Under the snap-on back cover of a prosthetic hand, a shell carries the keys and their board. Axes from the wrist's bending axis: x to the little finger, y to the palm, z to the fingertips (mm).

- Cover: its inner face lies 1.2 under the given hand surface. Its 10 mm barbs reach 2.0 under that surface at z 55, y -13.5 (thumb side) and -4.5.
- Frame: back face y -7, 3 thick, M2 threads at (x, z) (-28.6, 21.5), (-28.3, 42), (33, 30).
- Keypad: 17.2 × 43, middle (-4.6, 44.3), back at y -28.3; plungers at x -5.5, z 29.3, 44, 58.7.
- Key board: y -25.3, M1.6 screws at (-11, 45), (1.6, 51.5), (1.6, 36.5).
- 2 mm light pipes: x 1.9, z 29.3, 44, 58.7; x -10.8, z 37.6, 52.3.
- Wrist cover: hooks in with 1.8 mm ribs, 9 long, middles at (-15.5, 8.8), (0, 8.3), (15.5, 8.8).
- Index and little fingers' stems: inside the shell, 15.4 wide, round at the back, which lies at y -23.1 and -14.9; on pivots at (x, z) (-23.2, 63.7) and (34.3, 58.8), they lean 3° and 12.5° toward the little finger at rest, and each swings 10° outward from there.
- Wrist lock: its ends need a diameter of 21 mm free round the bending axis.
- Palm-side shell: meets this one at y = -7.5 + 0.12x.
- Wet; removable; 150 a year.

A curved skin with posts, wells and blind grooves on several sides suits sintered PA12: nothing has to draw from a mould, and 150 a year need no tool.

The wall is 1.2 mm, starting 0.1 mm under the cover. Beside the stems it thins to about 0.8 mm. At the finger end, the room for the spread stems would leave only about 0.4 mm at the edge by the index finger, and break through at the edge by the little finger. So the edge is cut back at both, to z 67 and z 62.5, and the cover bridges the notches. By the little finger, the fully spread stem would still press about 0.1 mm into the cover, so the cover's designer is asked to hollow its inner face by 0.4 mm over that notch. That leaves 0.8 mm of cover, and the stem runs 0.3 mm clear. Three posts of 6.2 mm stand on the frame. Each is bored from outside down to a 2.2 mm floor, so an M2×5 screw gets 2.8 mm of thread in the 3 mm frame.

The keypad needs a flat bed to be bonded to, so the curved wall gives way to a 1.9 mm deck, with 6 mm wells for the plungers and 2.2 mm holes for the light pipes. Short pillars hold the key board at its height. They are bored for heat-set inserts, as M1.6 threads in nylon wouldn't last through repairs.

The grooves for the cover's barbs are blind. Behind them the wall steps inward, which keeps 1.2 mm there too. Slots at the wrist end take the cover's ribs with 0.2 mm all round.

CAD program (CadQuery, mm):

```python
"""Upper shell. Lies under the faceplate and carries the keypad and its board.."""

import math
import cadquery as cq

FINGERS = {
    "index": ((-21.5, -6.3, 95.7), 3, 5.5),
    "little": ((41.2, 2.2, 90), 12.5, -1),
}
SPLAYS = {"index": (-10, 5), "little": (-5, 10)}  # how far each knuckle gives sideways against the rubber block
PALM_ROWS = [
    (-30, -27, 27, -19.9, 36, 2, 2, 0), (-22, -27, 27, -22.1, 33.8, 2, 2, 0), (-14, -27, 27, -24.2, 31.7, 2, 2, 0),
    (-6, -27.4, 29, -26.3, 29, 2.1, 2.1, 0), (4, -30, 32.2, -28.4, 25, 2.3, 2.3, 0), (14, -33.6, 36.4, -29.3, 21.8, 2.5, 2.6, 0.5),
    (25, -36, 40.5, -29.5, 19, 2.7, 2.8, 1.5), (36, -37.3, 44, -29.5, 15.3, 2.8, 2.9, 3), (48, -37.5, 46.6, -29.3, 11, 3, 3.1, 4),
    (60, -37, 47.7, -29, 7.7, 3.5, 3.3, 5), (72, -36.3, 48.2, -28.4, 5.5, 3.9, 3.5, 5.4), (84, -34.8, 48.8, -27.4, 4.5, 4.6, 3.8, 4.8),
    (96, -31, 49.5, -26.3, 4, 5.5, 4.5, 3.8),
]
CROWN = -9  # highest line of the back
PALM_SWELLS, SWELL_RISE = [(1, 18, -2.6), (31, 13, 1.5)], (34, 62)  # the cup of the palm and the ridge beside it: middle, half width, height; where they rise
COVER, WALL, GAP = 1.2, 2.5, 0.1  # faceplate and gaiter; these with the shell under them; between a cover and what it lies on
CATCH = 0.7
SEAM_Y, SEAM_SLOPE = -6.5, 0.12  # plane between back and front
UPPER_END = 4
BLOCK_LINE = [(-60, 70), (-36, 73), (-20, 74.5), (-4, 75), (17, 74.3), (30, 72.3), (40, 69.5), (48, 65.8), (60, 58)]
GAITER_HOOKS, HOOK_W = [(-20, -11, 8.8, -1), (-4.5, 4.5, 8.3, -1), (11, 20, 8.8, -1), (11, 22, 11.4, 1)], 1.8
CATCH_AT = 55
KEYPAD_AT, KEYPAD_SIZE, KEYPAD_Y, KEYPAD_T = (-4.6, 44.3), (17.2, 43, 7.2), -29.3, 1  # middle; width, length, corner; face; thickness
KEYS = [(-5.5, 44 + k * 14.7) for k in (1, 0, -1)]
LIGHTS, LIGHT_D = [(1.9, 58.7), (1.9, 44), (1.9, 29.3), (-10.8, 52.3), (-10.8, 37.6)], 2
DECK_T = 1.9
KEY_BOARD_Y = -25.3
KEY_BOARD_HOLES = [(-11, 45), (1.6, 51.5), (1.6, 36.5)]
INSERT = (2.6, 3)
KEY_WELL = 6
STEM_HALF, STEM_BACK, STEM_SEAT, STEM_END = 7.7, -17, 2.5, -35
PIVOT_Z = -32
EDGE_NOTCHES = [(-60, -26, -60, -17.5, 67, 90), (40, 60, -60, 60, 62.5, 90)]  # by the index and the little finger, where the spread stems would leave less than 0.8 of wall
FRAME_BACK = -7
UPPER_POSTS = [(-28.6, 21.5), (-28.3, 42), (33, 30)]
POST_D = 6.2
POST_FLOOR = 2.2


def turn(axis, angle):
    return cq.Location((0, 0, 0), axis, angle)


KNUCKLES = {name: cq.Location(at) * turn((0, 0, 1), -roll) * turn((0, 1, 0), splay) for name, (at, splay, roll) in FINGERS.items()}


def steps(first, last, count):
    return [first + (last - first) * k / (count - 1) for k in range(count)]


def rods_y(d, y0, y1, places):
    return cq.Workplane("XZ", origin=(0, y1, 0)).pushPoints(places).circle(d / 2).extrude(y1 - y0)


def brick(x0, x1, y0, y1, z0, z1):
    return cq.Workplane("XY", origin=(min(x0, x1), y0, z0)).box(abs(x1 - x0), y1 - y0, z1 - z0, centered=False)


def between(rows, at):
    """The row at that station, on curves through the given rows that don't overshoot them."""
    k = min(max(sum(r[0] <= at for r in rows) - 1, 0), len(rows) - 2)

    def rate(j, i):
        return (rows[j + 1][i] - rows[j][i]) / (rows[j + 1][0] - rows[j][0])

    def slope(j, i):
        before, after = rate(max(j - 1, 0), i), rate(min(j, len(rows) - 2), i)
        return 2 * before * after / (before + after) if before * after > 0 else 0

    step = rows[k + 1][0] - rows[k][0]
    t = (at - rows[k][0]) / step
    return [
        (1 + 2 * t) * (1 - t) ** 2 * rows[k][i]
        + t * (1 - t) ** 2 * step * slope(k, i)
        + t * t * (3 - 2 * t) * rows[k + 1][i]
        + t * t * (t - 1) * step * slope(k + 1, i)
        for i in range(1, len(rows[0]))
    ]


def oval(half_x, half_y, fullness, count, start=0.0):
    """Points at even steps round a full oval. Fullness 2 is an ellipse, 6 nearly a rectangle; given for back and front."""

    def place(a):
        c, s = math.cos(a), math.sin(a)
        power = fullness[s > 0]
        reach = (abs(c) ** power + abs(s) ** power) ** (-1 / power)
        return half_x * reach * c, half_y * reach * s

    turns = steps(start, start + math.tau, 241)
    fine = [place(a) for a in turns]
    run = [0]
    for a, b in zip(fine, fine[1:]):
        run.append(run[-1] + math.dist(a, b))
    points = []
    for k in range(count):
        s = run[-1] * k / count
        i = sum(r <= s for r in run) - 1
        points.append(place(turns[i] + (turns[1] - turns[0]) * (s - run[i]) / (run[i + 1] - run[i])))
    return points


def closed(points):
    return cq.Wire.assembleEdges([cq.Edge.makeSpline(points, periodic=True, parameters=list(range(len(points) + 1)))])


def sunk(ring, before, after, depth):
    """The ring moved in its own plane to lie that deep under the skin through it and its two neighbours."""
    square = (ring[len(ring) // 4] - ring[0]).cross(ring[len(ring) // 2] - ring[0]).normalized()
    inward = [square.cross(ring[(k + 1) % len(ring)] - ring[k - 1]).normalized() for k in range(len(ring))]
    return [p + n * (depth * math.hypot(1, (b - a).dot(n) / (b - a).dot(square))) for p, n, a, b in zip(ring, inward, before, after)]


def palm_section(along):
    x0, x1, back, front, *fullness, arch = between(PALM_ROWS, along)
    start, end = SWELL_RISE
    risen = math.sin(math.pi / 2 * min(max(along - start, 0) / (end - start), 1)) ** 2
    points = []
    for u, v in oval((x1 - x0) / 2, (front - back) / 2, fullness, 40, start=2.3):
        x, share = (x0 + x1) / 2 + u, 2 * v / (front - back)
        swell = risen * sum(height * math.exp(-((x - at) / half_width) ** 2) for at, half_width, height in PALM_SWELLS)
        y = (back + front) / 2 + v + arch * ((x - CROWN) / 40) ** 2 + max(share, 0) * swell
        points.append(cq.Vector(x, y, along))
    return points


def palm_skin(depth=0.0):
    """All that lies that deep under the skin, from the cuff to the knuckle block."""
    return cq.Solid.makeLoft([
        closed(sunk(palm_section(along), palm_section(along - 1), palm_section(along + 1), depth))
        for along in steps(-29.5, 80, 17)
    ])


def catches(depth, grow=0.0):
    """Where the faceplate's sides snap into blind grooves of the upper shell."""
    left, right = (
        brick(side * 25, side * 55, y - 0.7 - grow, y + 0.7 + grow, CATCH_AT - 5 - grow, CATCH_AT + 5 + grow)
        for side, y in ((-1, -13.5), (1, -4.5))
    )
    return left.union(right).cut(palm_skin(depth), clean=False)


def stem(room):
    """A knuckle housing's stem, seen from its pivot: round over the motor, flat where it sits on the frame."""
    return (
        cq.Workplane("XY", origin=(0, (STEM_BACK + STEM_SEAT) / 2, STEM_END - room - PIVOT_Z))
        .box(2 * (STEM_HALF + room), STEM_SEAT - STEM_BACK + 2 * room, 25, centered=(True, True, False))
        .edges("|Z and <Y").fillet(STEM_HALF - 0.3 + room)
        .edges("|Z and >Y").fillet(1 + room)
    )


def stem_rooms():
    """Where the two outer stems come near the shells, at rest and fully spread."""
    return [
        cq.Workplane(obj=stem(room).val().moved(KNUCKLES[name] * cq.Location((0, 0, PIVOT_Z)) * turn((0, 1, 0), splay)))
        for name, spread in (("index", SPLAYS["index"][0]), ("little", SPLAYS["little"][1]))
        for splay, room in ((0, 0.5), (spread, 0.3))
    ]


top, deck = FRAME_BACK - POST_FLOOR, KEYPAD_Y + KEYPAD_T

# the back of the hand, on the wrist's side of the knuckle block
back_half = (
    cq.Workplane("XY", origin=(0, 0, -50))
    .polyline([(-70, SEAM_Y - 70 * SEAM_SLOPE - 1), (70, SEAM_Y + 70 * SEAM_SLOPE - 1), (70, -70), (-70, -70)])
    .close()
    .extrude(160)
)
before_block = cq.Workplane("XZ").spline(BLOCK_LINE).lineTo(60, -40).lineTo(-60, -40).close().extrude(60)

inside = cq.Workplane(obj=palm_skin(WALL)).cut(catches(WALL + 0.8, 1.2), clean=False)
posts = rods_y(POST_D, -40, FRAME_BACK, UPPER_POSTS).intersect(palm_skin(COVER + GAP + CATCH), clean=False)
axle_notch = cq.Workplane("YZ", origin=(-50, 0, 0)).circle(21 / 2).extrude(100)

shell = (
    cq.Workplane(obj=palm_skin(COVER + GAP))
    .cut(inside, clean=False)
    .intersect(back_half, clean=False)
    .intersect(before_block, clean=False)
    .union(posts, clean=False)
    .cut(brick(-60, 60, -60, 60, -50, UPPER_END), clean=False)
    .cut(axle_notch, clean=False)
    .cut(catches(COVER + 2 * GAP + CATCH, 0.2), clean=False)
)
for x0, x1, z, side in GAITER_HOOKS:
    y0, y1 = sorted((side * 12, side * 35))
    hook = brick(x0 - 0.2, x1 + 0.2, y0, y1, z - HOOK_W / 2 - 0.2, z + HOOK_W / 2 + 0.2)
    shell = shell.cut(hook, clean=False)
for notch in EDGE_NOTCHES:
    shell = shell.cut(brick(*notch), clean=False)
for room in stem_rooms():
    shell = shell.cut(room, clean=False)

# the keypad's flat seat
width, length, corner = KEYPAD_SIZE
seat = (
    cq.Workplane("XZ", origin=(KEYPAD_AT[0], deck + DECK_T, KEYPAD_AT[1]))
    .box(width, length, DECK_T, centered=(True, True, False))
    .edges("|Y").fillet(corner)
)
shell = (
    shell.union(seat, clean=False)
    .union(rods_y(4.6, deck + 1, KEY_BOARD_Y, KEY_BOARD_HOLES), clean=False)
    .cut(rods_y(4.3, -40, top, UPPER_POSTS), clean=False)
    .cut(rods_y(2.3, -40, 0, UPPER_POSTS), clean=False)
    .cut(rods_y(INSERT[0], -40, -20, KEY_BOARD_HOLES), clean=False)
    .cut(rods_y(KEY_WELL, -40, -20, KEYS), clean=False)
    .cut(rods_y(LIGHT_D + 0.2, -40, -20, LIGHTS), clean=False)
)

result = shell
```
